- Joins the top of a cabinet's sheet-metal front cover to the wall behind it, with no screw visible from outside.
- Datum: front face of the wall, and underside of the cover's top flange, which is square to the wall. The wall's top edge lies 9 below that underside.
- The flange is 1 mm mild steel, flat from 2.5 to 24 in front of the wall. The cover is powder-coated later, and earthed through its screws.
- Two M4 screws come through the wall from inside the cabinet, 60 each side of the middle and 20 below the flange. Their tips stand 4.5 out of the wall.
- Other screw heads, 8 across, sit on the wall at 100 each side, at the same height.
- Load: someone pulls the cover's top edge forward, taken as 250 N.
- One a cabinet, 2,000 a year.

With the screws coming from behind, the thread has to be on the cover's side, and nobody can reach in to hold a nut. So this is an angle with two tapped collars, spot-welded under the flange and coated with the cover. The collars are plugged for the coating, as powder in the threads would jam the screws and break the earth path. It is cut and folded from 1.5 mm DC01, which welds well to the cover's steel.

The upper leg is 18 deep. Less the 3 mm bend, 15 of it lies flat on the flange for the welds. The other leg hangs 29 down, 9 past the screws, and its lower 20 lie against the wall. The collars point forward, so the leg lies flat on the wall, and give 2.8 mm of thread.

At 160 long, the bracket ends 16 short of the neighbouring screw heads. A pull of 250 N at the flange bends the leg at the screws. Averaged over its length, that is 250 × 20 / ((160 − 2 × 4) × 1.5² / 6) = 88 MPa.

The model, in build123d:

```python
"""Fascia bracket. Spot-welded under the fascia's top flange and screwed from inside the cabinet."""

from build123d import *

Y = Vector(0, 1, 0)
Z = Vector(0, 0, 1)
SIDES = (-1, 1)
STANDING = (Align.CENTER, Align.CENTER, Align.MIN)
HEIGHT = 655
GROUND = 70  # floor to the underside of the base
SKIN = 1
FRAME = 1.5
TOP_H = HEIGHT - GROUND
ROOF_H = TOP_H - SKIN
COLLAR = 1.3  # height of an extruded, tapped hole
FASCIA_BRACKET, FASCIA_SCREW_X = (160, 18, 29), 60
TOP_SCREW_H = 564


def span(x0, x1, y0, y1, mode=Mode.ADD):
    """A rectangle between two pairs of limits."""
    with Locations(((x0 + x1) / 2, (y0 + y1) / 2)):
        Rectangle(abs(x1 - x0), abs(y1 - y0), mode=mode)


def flange(corner, out, up, length, height, t):
    """A square bend and its leg. corner: middle of the sharp outside edge; out: from the web to that edge; up: along the leg."""
    with BuildPart() as leg:
        with BuildSketch(Plane(corner, x_dir=out, z_dir=out.cross(up))):
            with Locations((-2 * t, 2 * t)):
                Circle(2 * t)
                Circle(t, mode=Mode.SUBTRACT)
            span(-2 * t, t, -t, 2 * t, Mode.INTERSECT)
            span(-t, 0, 2 * t, height)
        extrude(amount=length / 2, both=True)
    return leg.part


def facing(points, way):
    return Locations(*[Plane(Vector(p), z_dir=way) for p in points])


def pierce(d, points, way, t=FRAME):
    """Round holes from points on one face of the sheet; way leads into the metal."""
    with facing(points, way):
        Cylinder(d / 2, t, align=STANDING, mode=Mode.SUBTRACT)


def tap(d, points, way, t=FRAME):
    """Extruded, tapped holes; the collar stands on the far face."""
    with facing(points, way):
        Cylinder((d + t) / 2, t + COLLAR, align=STANDING)
    pierce(d, points, way, t + COLLAR)


length, lap, drop = FASCIA_BRACKET
with BuildPart() as bracket:
    with BuildSketch():
        span(-length / 2, length / 2, -lap, -2 * FRAME)
    extrude(amount=-FRAME)
    add(flange((0, 0, 0), Y, -Z, length, drop, FRAME))
    tap(4, [(s * FASCIA_SCREW_X, 0, TOP_SCREW_H - ROOF_H) for s in SIDES], -Y)

result = bracket.part
```
